A robot's forearm links elbow and wrist; from the elbow axis, with x ahead, y along the axis and z up, it takes the elbow reducer at y = −105 (240 mm body, twelve M12 on 260), its motor at y = 70 (110 mm pilot, four M10 on 165), and the wrist at x = 420, z = 145 (150 mm spigot, eight M6 on 180, 6 mm dowel). A plate at x = −260 carries three 110 mm motors at y/z 0/190, 162.5/145 and 0/32.5; two belts and two shaft lines run from them, at z = 145 (42 mm bearing at x = −172) and z = 190. Outside come a valve box at z = 268, a conduit clamp at 212/−120/70, a hose block at 345/−96/160, a zeroing pin, and stop cups 181 mm from the axis striking with 22 kN. The elbow peaks at 3,000 N m; 1,500 a year, light and spray-proof.

One hollow casting can hold the reducer, the belts and the shafts in line, so I sand-cast it in A356, on its side. The metal is light, and cores form the inside.

The forearm is a tube about 176 mm across with 11 mm walls. If the drive's whole 3,000 N m bends it, the stress is 3,000,000 / 221,000 = 14 MPa. A stop cup loads it harder: 22,000 × 181 = 3,980,000 N mm, and 3,980,000 / 221,000 = 18 MPa. The tube's strength is no worry.

The elbow is a round hub of 320 mm. Inside it, a separate chamber keeps the reducer's oil from the belts, and the two shaft lines pass above. Behind it is a case with 14 mm walls: upright for two motors, with a wing for the third. Two 52 mm windows let a fitter lay on the belts.

Pads for the valve box, a lug for the conduit and bosses for the stop cups are cast on. The casting is then milled from five sides, and drilled from below and on three slants as well.

CAD program (build123d, mm):

```python
"""Arm."""

import math
from bisect import bisect
from collections import namedtuple
from functools import cache
from itertools import accumulate
from build123d import *

WAYS = {"+X": (1, 0, 0), "-X": (-1, 0, 0), "+Y": (0, 1, 0), "-Y": (0, -1, 0), "+Z": (0, 0, 1), "-Z": (0, 0, -1)}
Holes = namedtuple("Holes", "mouths d depth kind over", defaults=("drill", 0))


def facing(way, x=0, y=0, z=0):
    """The plane through a point that looks along an axis."""
    return Plane((x, y, z), WAYS["+Y" if "X" in way else "+X"], WAYS[way])


def spots(plane, *points):
    return [Plane(plane.from_local_coords(p), plane.x_dir, plane.z_dir) for p in points]


def polar(radius, angle):
    return radius * math.cos(math.radians(angle)), radius * math.sin(math.radians(angle))


def ring(plane, circle, count, start=0):
    return spots(plane, *[polar(circle / 2, start + 360 * k / count) for k in range(count)])


def radial(plane, radius, *angles):
    """Planes that look outward from a barrel about the plane's normal."""
    points = [plane.from_local_coords(polar(radius, angle)) for angle in angles]
    return [Plane(p, plane.z_dir, p - plane.origin) for p in points]


def lifted(mouths, height):
    return [mouth.offset(height) for mouth in mouths]


def turned_by(plane, angle):
    return Plane(plane.location * Rot(0, 0, angle))


PITCH = {3: 0.5, 4: 0.7, 5: 0.8, 6: 1, 8: 1.25, 10: 1.5, 12: 1.75, 16: 2, 20: 2.5}  # ISO 261
RUN_OUT = 3  # pitches drilled below a thread
STOCK, DRAFT = 3, 1.5  # of castings
LEAD_IN, NOTCH_PILOT = 0.5, 1.5
EASY = 0.04
ARM_Z = 145
LIMITS = {"A1": (-185, 185), "A2": (-135, 35), "A3": (-120, 158), "A4": (-350, 350), "A5": (-119, 119), "A6": (-350, 350)}
ZEROED_AT = {"A1": 0, "A2": -53, "A3": 45, "A4": 0, "A5": 0, "A6": 0}  # where each gauge pin drops into its notch
Reducer = namedtuple("Reducer", "flange thick body depth nose out out_d circle count screw out_circle out_count out_screw dowel")
R3 = Reducer(280, 22, 240, 40, 236, 60, 200, 260, 12, 12, 150, 12, 12, 10)
R4 = Reducer(190, 14, 156, 34, 156, 30, 124, 180, 16, 6, 84, 8, 8, 6)
DOWEL_IN = 10  # depth of the wrist's dowel in the arm
INPUT_D, INPUT_SEAL = 45, (45, 62, 8)  # DIN 3760
A3_SEAT = facing("-Y", y=-105)  # in the arm
Motor = namedtuple("Motor", "side length cap_side cap_l flange pilot circle screw shaft shaft_l key")
ELBOW_MOTOR = Motor(140, 185, 132, 48, 14, 110, 165, 10, 24, 50, 8)
PILOT_DEPTH = 4
A3_MOTOR = facing("+Y", y=70)


def case_ring(seat, unit):
    return ring(seat, unit.circle, unit.count, 180 / unit.count)


def motor_ring(plane, motor):
    return ring(plane, motor.circle, 4, 45)


def motor_seat(plane, motor, wall):
    """Pilot, seal seat, shaft passage and threads for the elbow motor."""
    return {
        "motor pilot": Holes([plane], motor.pilot, PILOT_DEPTH, "seat"),
        "input passage": Holes([plane], INPUT_D + 7, wall, "sink"),
        "seal seat": Holes([plane.offset(-PILOT_DEPTH)], INPUT_SEAL[1], INPUT_SEAL[2] + 3, "seat"),
        "motor threads": Holes(motor_ring(plane, motor), motor.screw, motor.screw + 10, "tap"),
    }


B6806 = (30, 42, 7)
Cup = namedtuple("Cup", "d bore length floor screw")
STOP_BUFFER = Cup(25, 22, 34, 4, 6)  # 22 kN over 21 mm
PLUG_D = 16
NOTCH_SHANK = 6
NOTCH_SHANK_L = 20
CLAMP_SCREWS = 37


def clamp_feet(*planes):
    """The conduit runs along each plane's x."""
    return [mouth for plane in planes for mouth in spots(plane, (0, CLAMP_SCREWS), (0, -CLAMP_SCREWS))]


A3_OVERRUN = 1.5
ELBOW_HORN_T = 26
A3_NOTCH_R = 165
A3_GAUGE_Y = -112
ARM_FRONT, ARM_REAR, ARM_WALL = 420, -260, 11
ARM_ROWS = [(-165, 62, 50, 240, 3.4), (-60, 82, 35, 242, 3), (80, 89, 35, 240, 2.6), (245, 90, 54, 236, 2.1), (400, 88, 57, 233, 2)]
ARM_COLLAR = [(0, 372), (84, 372), (98, 392, 8), (98, ARM_FRONT + STOCK), (0, ARM_FRONT + STOCK)]
ELBOW_R = 160
ELBOW_HUB = [(0, -156), (ELBOW_R - 4, -156, 4), (ELBOW_R, 0), (ELBOW_R - 1, 25, 30), (104, 73), (0, 73)]
ELBOW_CHAMBER = [(0, -200), (146, -200), (144, -108), (117, -108), (117, -60, 6), (40, -35, 10), (40, 48, 6), (22, 48), (22, 110), (0, 110)]
ELBOW_CHAMBER_WALL = [(0, -170), (150, -170), (150, -62), (124, -50, 6), (52, -26, 12), (52, 40, 8), (100, 40, 6), (100, 49), (114, 60), (114, 100), (0, 100)]
ELBOW_ROOM = [(45, -51), (147, -51), (148, 18, 20), (115, 46), (45, 46)]
CASE_FRONT, CASE_HALF, CASE_WALL, CASE_CORNER = -155, 68, 14, 24  # the belt case behind the elbow
CASE_TOP, CASE_BOTTOM, CASE_SIDE = 258, -42, 236
BULKHEAD = facing("-X", -172, 0, ARM_Z)
MOTOR_PLATE_T = 16
SPUR_MODULE = 1.5
SPUR_TEETH = (25, 35)
SPUR_CENTRES = SPUR_MODULE * sum(SPUR_TEETH) / 2
MOTOR_PLATE = facing("-X", ARM_REAR - MOTOR_PLATE_T, 0, ARM_Z)
BELT_WINDOW_D, BELT_WINDOWS = 52, [facing("+Z", -213, 118, ARM_Z + CASE_HALF - 4), facing("-Y", -213, -CASE_HALF, 62)]  # to lay the belts on and gauge their tension
PLATE_SCREWS = spots(MOTOR_PLATE, (0, -106), (-61, -45), (-61, 20), (-61, 120), (0, 180), (61, 120), (76, 59.4), (140, 57.7), (229, 0), (140, -57.7), (76, -59.4))
COUPLING_X = -215
COUPLING_L = 48
VALVE_BOX = (400, 200, 116)
VALVE_FLOOR = facing("+Z", 50, 34, 268)
BOX_PADS, BOX_PAD = (-90, 190), (36, 84)
ARM_LUG_X, ARM_LUG_T = 215, 22
ARM_CLAMP = Plane(Pos(ARM_LUG_X, 0, 70) * Rot(0, 0, -DRAFT) * facing("+X", y=-120).location * Rot(0, 0, -6))
ARM_CLIP = Plane(Pos(-205, 0, ARM_Z - CASE_HALF) * Rot(180 + DRAFT, 0, 0) * Pos(0, -125))
A3_BOSS, A3_BOSS_Y = [(135, 0), (198, 0, 3), (198, 15, 8), (125, 32)], -154  # out from the elbow axis, and beyond the stop cup's face
A3_BOSSES = [
    spots(turned_by(facing("-Y", y=A3_BOSS_Y), 180 + limit + side * A3_OVERRUN), (0, side * (ELBOW_HORN_T / 2 + STOP_BUFFER.length)))[0] for limit, side in zip(LIMITS["A3"], (-1, 1))]
A3_NOTCH, A3_NOTCH_RIB = radial(facing("-Y", y=A3_GAUGE_Y), A3_NOTCH_R, 180 + ZEROED_AT["A3"])[0], 16
HOSE_BLOCK, HOSE_BLOCK_SIZE = facing("-Y", 345, -96, 160), (24, 56, 20)
ROOT_SPIGOT = 150
ROOT_SPIGOT_L = 10
ROOT_SCREWS, A4_CASE_SCREWS = [[m for m in case_ring(Plane.XY, R4) if (abs(m.origin.Y) > abs(m.origin.X)) == upright] for upright in (True, False)]
ARM_FACE, ROOT_DOWEL = facing("+X", ARM_FRONT, 0, ARM_Z), (0, 87)
ARM_EARTH = turned_by(spots(ARM_CLIP, (0, -40))[0], 180)
ARM_FLANK = [radial(facing("+X", x, 0, 157), r, 155)[0] for x, r in ((100, 88.5), (165, 87.1))]  # threads for a hose bracket, shut by screws
ARM_HOLES = {
    "earth thread": Holes([ARM_EARTH], 8, CASE_WALL + 3, "tap"),
    "reducer seat": Holes([A3_SEAT], R3.body, R3.depth + 2, "seat"),
    "reducer threads": Holes(case_ring(A3_SEAT, R3), R3.screw, 26, "tap"),
    **motor_seat(A3_MOTOR, ELBOW_MOTOR, 23),
    "wrist seat": Holes([ARM_FACE], ROOT_SPIGOT, ROOT_SPIGOT_L + 3, "seat"),
    "wrist threads": Holes(spots(ARM_FACE, *[m.origin for m in ROOT_SCREWS]), 6, 14, "tap"),
    "wrist dowel hole": Holes(spots(ARM_FACE, ROOT_DOWEL), 6, DOWEL_IN, "ream"),
    "tube passage": Holes([BULKHEAD], 38, 24, "sink"),
    "tube bearing seat": Holes([BULKHEAD], B6806[1] + EASY, B6806[2], "seat"),
    "A5 belt window": Holes(BELT_WINDOWS[:1], BELT_WINDOW_D, CASE_WALL + 2, "bore", 2),
    "A6 belt window": Holes(BELT_WINDOWS[1:], BELT_WINDOW_D, CASE_WALL + 2, "bore"),
    "plate threads": Holes(lifted(PLATE_SCREWS, -MOTOR_PLATE_T), 6, 16, "tap"),
    "box threads": Holes([facing("+Z", x, y, VALVE_FLOOR.origin.Z) for x in BOX_PADS for y in (-26, 26)], 6, 14, "tap"),
    "hose block threads": Holes(spots(HOSE_BLOCK, (0, -21), (0, 21)), 5, 11.5, "tap"),
    "clamp threads": Holes(clamp_feet(ARM_CLAMP), 6, 20, "tap"),
    "oil ports": Holes(radial(facing("-Y", y=-65), ELBOW_R - 2, 210, 270), PLUG_D, 46, "tap", 2),
    "clip thread": Holes([ARM_CLIP], 6, CASE_WALL + 2, "tap"),
    "coupling port": Holes([facing("+Z", COUPLING_X - COUPLING_L / 4, 0, CASE_TOP - 1)], PLUG_D, 18, "tap", 2),
    "flank threads": Holes(ARM_FLANK, 8, ARM_WALL + 3, "tap"),
    "notch pin hole": Holes([A3_NOTCH], NOTCH_SHANK, NOTCH_SHANK_L + 2, "ream"),
    "lifting threads": Holes([facing("+Z", x, 0, VALVE_FLOOR.origin.Z) for x in BOX_PADS], 12, 18, "tap"),  # under the valve box
}


def outline(points, plane=Plane.XY):
    """A sketch through corners (u, v) or (u, v, radius)."""
    area = sum(a[0] * b[1] - b[0] * a[1] for a, b in zip(points, points[1:] + points[:1]))
    with BuildSketch(plane) as sketch:
        Polygon(*[p[:2] for p in (points if area > 0 else points[::-1])], align=None)
        for u, v, radius in [p for p in points if len(p) == 3]:
            fillet(sketch.vertices().sort_by_distance((u, v, 0))[0], radius)
    return sketch.sketch


def disc(plane, d, bore=0):
    with BuildSketch(plane) as sketch:
        Circle(d / 2)
        if bore:
            Circle(bore / 2, mode=Mode.SUBTRACT)
    return sketch.sketch


def pad(plane, length, width, corner=0):
    with BuildSketch(plane) as sketch:
        RectangleRounded(length, width, corner) if corner else Rectangle(length, width)
    return sketch.sketch


def spin(section, plane=Plane.XY, mode=Mode.ADD):
    """Revolves a half section (radius, height) about the plane's normal."""
    sketch = outline(section, Plane(plane.origin, plane.x_dir, -plane.y_dir))
    return revolve(sketch, Axis(plane.origin, plane.z_dir), mode=mode)


def skim(sketch, height=STOCK + 2):
    """Machines away what stands above a sketch."""
    extrude(sketch, height, mode=Mode.SUBTRACT)


def contour(steps, side=1):
    """The corners (radius, z) of turned steps, each free edge with its lead-in; side -1 for a bore."""
    points = []
    for k, (d, start, end) in enumerate(steps):
        free = [not 0 <= n < len(steps) or side * (d - steps[n][0]) > 4 * LEAD_IN and end - start > 2 * LEAD_IN for n in (k - 1, k + 1)]
        r, broken = d / 2, d / 2 - side * LEAD_IN
        points += [(broken, start), (r, start + LEAD_IN)] if free[0] else [(r, start)]
        points += [(r, end - LEAD_IN), (broken, end)] if free[1] else [(r, end)]
    return points


def half_section(outer, inner):
    """Closes an outer contour over the steps of a bore, or over the axis."""
    return outer + (contour(inner, -1)[::-1] if inner else [(0, outer[-1][1]), (0, outer[0][1])])


@cache
def hole_tool(d, depth, kind, over):
    r = d / 2
    wall = [(r, over), (r, -depth)]
    if kind == "seat":
        wall = [(r + LEAD_IN + 0.2, 0.2), (r, -LEAD_IN), (r, -depth)]
    if kind == "tap":
        wall += [(r - PITCH[d] / 2, -depth), (r - PITCH[d] / 2, -depth - RUN_OUT * PITCH[d])]
    if kind == "ream":
        wall += [(r - 0.1, -depth), (r - 0.1, -depth - 1)]
    if kind == "notch":
        wall = [(r + 0.2, 0.2), (NOTCH_PILOT / 2, NOTCH_PILOT / 2 - r), (NOTCH_PILOT / 2, -depth)]
    with BuildPart() as tool:
        spin(half_section(wall, ()))
    return tool.part


def drill(*patterns):
    for holes in patterns:
        tool = hole_tool(*holes[1:])
        add([mouth.location * tool for mouth in holes.mouths], mode=Mode.SUBTRACT)


def even(rows, count=20):
    """Rows at even steps, on curves that pass through the given ones and never overshoot them."""
    steps = [math.hypot(b[0] - a[0], max(abs(v - u) for u, v in zip(a[1:], b[1:]))) for a, b in zip(rows, rows[1:])]
    rates = [[(v - u) / h for u, v in zip(a, b)] for a, b, h in zip(rows, rows[1:], steps)]
    slopes = [rates[0], *([2 * p * q / (p + q) if p * q > 0 else 0 for p, q in zip(a, b)] for a, b in zip(rates, rates[1:])), rates[-1]]
    out = []
    for i in range(count):
        s, k = i * sum(steps) / (count - 1), 0
        while k < len(steps) - 1 and s > steps[k]:
            s, k = s - steps[k], k + 1
        t, h = s / steps[k], steps[k]
        weights = ((1 + 2 * t) * (1 - t) ** 2, t * t * (3 - 2 * t), t * (1 - t) ** 2 * h, t * t * (t - 1) * h)
        out.append([sum(w * v for w, v in zip(weights, values)) for values in zip(rows[k], rows[k + 1], slopes[k], slopes[k + 1])])
    return out


def full_oval(plane, half_u, half_v, fullness):
    """A section between an ellipse (2) and a square (6), drafted both ways from its u axis."""
    lean, edges = min(math.tan(math.radians(DRAFT)) * half_v, 0.6 * half_u), []
    turns = [k * math.pi / 400 for k in range(401)]
    rise = [math.sin(t) ** (2 / fullness) if 0 < k < 400 else 0 for k, t in enumerate(turns)]
    for high in (half_v, -half_v):
        fine = [Vector((half_u - lean * r) * math.copysign(abs(math.cos(t)) ** (2 / fullness), math.cos(t)), high * r) for t, r in zip(turns, rise)]
        run = [0, *accumulate((b - a).length for a, b in zip(fine, fine[1:]))]
        marks = [(bisect(run, run[-1] * k / 12) - 1, run[-1] * k / 12) for k in range(1, 12)]
        points = [fine[0], *(fine[i] + (fine[i + 1] - fine[i]) * ((s - run[i]) / (run[i + 1] - run[i])) for i, s in marks), fine[-1]]
        ends = [Vector(-lean, way * high).normalized() * (run[-1] / 12) for way in (1, -1)]
        edges.append(Edge.make_spline(points, ends, parameters=list(range(13)), scale=False))
    return plane * Face(Wire(edges))


ALONG_Y = facing("+Y")


def arm_section(x, half, bottom, top, fullness, wall=0):
    return full_oval(Plane((x, 0, (bottom + top) / 2), WAYS["+Z"], WAYS["+X"]), (top - bottom) / 2 - wall, half - wall, fullness)


def case_outline(x, inset=0):
    """The belt case seen along the arm: upright for the A4 and A6 motors, with a wing for A5."""
    lean, r = math.tan(math.radians(DRAFT)), CASE_CORNER - inset
    half, side, top, bottom = CASE_HALF - inset, CASE_SIDE - inset, CASE_TOP - inset, CASE_BOTTOM + inset
    points = [(0, top), (-half, top - lean * half, r), (-half, bottom + lean * half, r), (0, bottom), (half, bottom + lean * half, r)]
    points += [(half, ARM_Z - half + lean * half, 12 + inset), (side, ARM_Z - half + lean * side, r)]
    points += [(side, ARM_Z + half - lean * side, r), (half, ARM_Z + half - lean * half, 12 + inset), (half, top - lean * half, r)]
    return outline(points, facing("+X", x))


def belt_case(rear, inset=0):
    front = CASE_FRONT - inset
    plan = [(rear, -100), (front - 3, -100), (front, 0), (front - 5, 195, 40), (front - 45, 250), (rear, 250)]
    with BuildPart() as case:
        extrude(case_outline(rear, inset), 200)
        extrude(outline(plan), 300, both=True, mode=Mode.INTERSECT)
    return case.part


@cache
def arm_body():
    with BuildPart() as body:
        loft([arm_section(*row) for row in even(ARM_ROWS, 12)])
        spin(ARM_COLLAR, facing("+X", z=ARM_Z))
        spin(ELBOW_HUB, turned_by(ALONG_Y, 135))
        add(belt_case(ARM_REAR - STOCK))
        for way in ("+Y", "-Y"):  # fills the cleft between case and hub
            extrude(pad(facing(way, CASE_FRONT + 8, 0, 55), 36, 70, 4), CASE_HALF - 6, taper=DRAFT)
        for x in BOX_PADS:
            for way in ("+Y", "-Y"):
                extrude(pad(facing(way, x, 0, VALVE_FLOOR.origin.Z + STOCK - 32), BOX_PAD[0], 64, 2), BOX_PAD[1] / 2, taper=DRAFT)
        extrude(pad(facing("-Y", ARM_LUG_X - ARM_LUG_T / 2, 0, 72), ARM_LUG_T, 112, 6), 152, taper=DRAFT)
        extrude(pad(HOSE_BLOCK.offset(-30), HOSE_BLOCK_SIZE[0] + 8, HOSE_BLOCK_SIZE[1] + 8, 6), 30 + STOCK, taper=DRAFT)
        for boss, side in zip(A3_BOSSES, (-1, 1)):
            extrude(-outline([(x, side * z, *radius) for x, z, *radius in A3_BOSS], boss).face(), -A3_BOSS_Y, taper=-DRAFT)
        rib = turned_by(facing("-Y", *A3_NOTCH.offset(-A3_NOTCH_RIB / 2 - 0.3).origin), 180 + ZEROED_AT["A3"]).offset(A3_NOTCH_RIB / 2)
        extrude(-pad(rib, A3_NOTCH_RIB, A3_NOTCH_RIB, 2).face(), -rib.origin.Y, taper=-DRAFT)
    return body.part


@cache
def arm_room():
    with BuildPart() as room:
        loft([arm_section(*row, ARM_WALL) for row in even(ARM_ROWS, 12)])
        extrude(pad(facing("+X", CASE_FRONT + 4, 0, ARM_Z), 400, 400), 535, mode=Mode.INTERSECT)
        spin(ELBOW_ROOM, turned_by(ALONG_Y, 135))
        spin(ELBOW_CHAMBER_WALL, turned_by(ALONG_Y, 135), Mode.SUBTRACT)
        extrude(disc(facing("+X", 370, 0, ARM_Z), ROOT_SPIGOT - 2 * STOCK), 90)
        with BuildPart():
            add(belt_case(ARM_REAR - 40, CASE_WALL))
            extrude(disc(BULKHEAD.offset(STOCK), 56), -20, mode=Mode.SUBTRACT)
        extrude(disc(facing("-X", CASE_FRONT + 20, 0, ARM_Z + SPUR_CENTRES + 1), 42), 50)  # the A4 shaft passes here
        extrude(disc(facing("-X", CASE_FRONT + 20, 0, ARM_Z - 54), 42), 50)
        spin(ELBOW_CHAMBER, ALONG_Y)
    return room.part


with BuildPart() as arm:
    add(arm_body())
    add(arm_room(), mode=Mode.SUBTRACT)
    skim(disc(facing("+X", ARM_FRONT, 0, ARM_Z), 220))
    skim(disc(facing("-X", ARM_REAR, 0, ARM_Z), 600))
    skim(disc(BULKHEAD, 60))
    skim(disc(A3_SEAT, R3.flange + 4))
    skim(disc(A3_MOTOR, 204), 30)
    skim(pad(HOSE_BLOCK, 36, 70))
    skim(pad(VALVE_FLOOR, *VALVE_BOX[:2]))
    drill(*ARM_HOLES.values())

result = arm.part
```
